- Under a stapler's platform, two wings swing inward and shear the staple's legs against this fixed part.
- Datum: the axis of the wings' 3.96 mm pin, which also passes through this part; x along the pin, y across, z up.
- Wings: hubs 9.6 mm across turn on the pin outside x = ±2.7. The one at +x has its arm on the +y side, the other the reverse. Each beak reaches across to 4.4 mm beyond the middle, and its cutting edge is swept back 4° from the root, so that it passes at a radius of 16 mm at the root, 16.04 mm at the leg and 16.07 mm at the tip. The root of each beak has a small ground corner that must not touch.
- The legs, 0.8 x 0.6 mm hard wire, stand at y = ±6.0, about 1.4 mm to either side of x = 0. Each takes 320 N to cut, 100,000 times.
- Holding plates: inner faces to be kept 9.4 mm apart, with 3.2 mm holes at z 8.5.
- Offcuts must fall free. 40,000 a year.

The gap to the beaks matters most. I set the two cutting edges at y = ±4 and z = 15.44, a radius of 15.95 mm, which leaves 0.05 mm at the beak's root, 0.09 mm at the leg and 0.12 mm at the tip. To hold that, the bore and the top face are ground after hardening, and the bore is a close 4 mm on the pin.

The shape, a 5.2 mm web whose head reaches out to x = 4.4 on one side and -4.4 on the other, would be slow to machine. So it is metal injection moulded in 16MnCr5 and case-hardened to 58 HRC for wear. Each edge is 6.7 mm long, and stops 0.4 mm short of the root of its 7.1 mm beak.

Below the edges the sides lean in from 4 to 3.2 mm, which gives the offcuts room to drop. A 0.3 mm chamfer clears the ground corner of each beak. A boss 5.8 mm across around the screw hole is 9.4 mm long and spaces the plates; it passes 0.8 mm above the hubs.

The part in CadQuery (millimetres):

```python
"""Cutter. Stands between the legs; its sides are bevelled back under the two cutting edges, which stop just short of the beaks' roots."""

import math
import cadquery as cq

WING_PIN = -20
CUTTER_PIN = -11.5
CUT_R = 16
CUTTER_W = 2.6
CUTTER_EDGE = 4
HOLDER_W = 4.7
WING_X = CUTTER_W + 0.1
BEAK_END = HOLDER_W - 0.3
SHEAR_GAP = 0.05
WHEEL_ROOM = 0.3
CUTTER_TOP = math.sqrt((CUT_R - SHEAR_GAP) ** 2 - CUTTER_EDGE**2)

stock = 0

screw, edge, top = CUTTER_PIN - WING_PIN, CUTTER_EDGE + stock / 5, CUTTER_TOP + stock

cutter = (
    cq.Workplane("YZ", origin=(-BEAK_END, 0, 0))
    .polyline([(edge, top), (3.2, 11.5), (4.2, -4.2), (-4.2, -4.2), (-3.2, 11.5), (-edge, top)])
    .close()
    .extrude(2 * BEAK_END)
)
cutter = cutter.edges("|X").filter(lambda e: abs(e.Center().z - 11.5) < 0.01).fillet(3)
cutter = cutter.edges("|X and <Z").fillet(3.8)

# room for each wing
wing = (
    cq.Workplane("YZ", origin=(CUTTER_W, 0, 0))
    .polyline([(-0.8, 20), (-0.8, screw), (-6, screw), (-6, -6), (6, -6), (6, 20)])
    .close()
    .extrude(HOLDER_W)
)
cutter = cutter.cut(wing).cut(wing.rotate((0, 0, 0), (0, 0, 1), 180))

# clears the ground root of each beak
cutter = (
    cutter.edges("|Y and >Z")
    .filter(lambda e: abs(e.Center().x) < WING_X)
    .chamfer(WHEEL_ROOM + stock)
)

# spaces the holding plates
spacer = cq.Workplane("YZ", origin=(-HOLDER_W, 0, screw)).circle(2.9).extrude(2 * HOLDER_W)
cutter = cutter.union(spacer)

holes = (
    cq.Workplane("YZ", origin=(-HOLDER_W, 0, 0))
    .circle((4 - 2 * stock) / 2)
    .moveTo(0, screw)
    .circle(3.2 / 2)
    .extrude(2 * HOLDER_W)
)
result = cutter.cut(holes)
```
